Can you do the rear wall of the small combat robot? It weighs 11 g at most and also carries the main switch.

Heights are from the axle, x from the centreline. Inner faces of floor and lid are at -24 and 24; both take 10 mm tabs at x 0, ±20, ±44 and ±63.5, and the lid two more at ±83. Side walls have outer faces at x ±91 and notches 3 deep: 10.2 high at 13 and -7, and one from -24 to -21.9.

The switch is 12.7 mm square and sits inside at x 19, height 13.5, on M2 bolts at (-4, 4) and (4, -4) from its middle. A 2.5 mm hex key works it from outside. Its screw has a 5.5 mm head and must not come out when backed off.

Unfused battery leads lie just inside, from x -1 to 22, below height 0. They must be covered. The board inside needs air, and its power lamp must show from behind. 120 a year.

Uncut, this wall would weigh about 20 g in 3 mm MDF, so half of it has to go. Two windows of 50 x 38 mm, at x ±59, take most of that. They leave 5 mm of sheet above and below. Two smaller vents between x -30 and 8 give the board air. The upper one is open from height 0 to 19 and also shows the power lamp, since the board's top is at 2.2. The finished wall is about 9.6 g.

The sheet stays closed from x -8 to 34 below the axle's height, which covers the battery leads with room on both sides. It is also solid around the switch.

The key's hole is 3.4 mm. A 2.5 mm hexagon is 2.9 mm over its corners and passes, while the 5.5 mm screw head can't, so the wall itself is the switch's stop. The two bolt holes are 2.4 mm for M2.

Laser cutting gives tabs, windows and holes in one setting, so the switch lines up with its key hole without drilling.

CAD program (FreeCAD, mm):

```python
"""Rear wall."""

import FreeCAD as App
import Part
from FreeCAD import Vector

T = 3  # MDF
FINGER = 10
CORNER = 4  # radius in windows
M2_HOLE = 2.4
M3_FREE = 3.4  # for the switch's key
WIDTH = 182
HEIGHT = 54
INSIDE = HEIGHT - 2 * T
DECK_X = WIDTH / 2 - T  # edge of top plate and floor, between their fingers
CORNER_FINGERS = [(13, FINGER), (-7, FINGER), (-27, FINGER)]  # height, length; the lowest runs out at the floor
REAR_TABS = [0, -20, 20, -44, 44, -63.5, 63.5]
REAR_CORNER_TABS = [-83, 83]
REAR_WINDOW, REAR_WINDOW_X = (50, 38), 59
REAR_VENTS = [((-11, 9.5), (38, 19)), ((-19, -12), (22, 14))]  # place and size; the power lamp shows in the first, and the wall is shut behind the battery's leads
SWITCH_AT = (19, 13.5)  # x and height, inside the rear wall
SWITCH_HOLES = [(-4, 4), (4, -4)]
SIDES = (-1, 1)  # right, left


def both(x, y):
    return [(side * x, y) for side in SIDES]


def block(x, y, width, height):
    """A piece of the sheet, centred on x and y."""
    return Part.makeBox(width, height, T, Vector(x - width / 2, y - height / 2, 0))


def window(place, size):
    """A block with rounded corners."""
    shape = block(*place, *size)
    return shape.makeFillet(CORNER, [e for e in shape.Edges if e.BoundBox.ZLength > T / 2])


def hole(x, y, diameter):
    return Part.makeCylinder(diameter / 2, T, Vector(x, y, 0))


def cross_wall(top_tabs, floor_tabs):
    """The outline with its fingers."""
    wall = block(0, 0, 2 * DECK_X, INSIDE)
    wall = wall.multiFuse([block(0, up, WIDTH, length) for up, length in CORNER_FINGERS])
    wall = wall.common(block(0, 0, WIDTH, INSIDE))
    tabs = [(x, INSIDE / 2) for x in top_tabs] + [(x, -INSIDE / 2) for x in floor_tabs]
    return wall.multiFuse([block(x, y, FINGER, 2 * T) for x, y in tabs]).removeSplitter()


wall = cross_wall(REAR_TABS + REAR_CORNER_TABS, REAR_TABS)
openings = [window(place, REAR_WINDOW) for place in both(REAR_WINDOW_X, 0)]
openings += [window(place, size) for place, size in REAR_VENTS]
openings.append(hole(*SWITCH_AT, M3_FREE))  # passes the 2.5 mm key
openings += [hole(SWITCH_AT[0] + x, SWITCH_AT[1] + y, M2_HOLE) for x, y in SWITCH_HOLES]

result = wall.cut(openings)
Part.show(result)
```
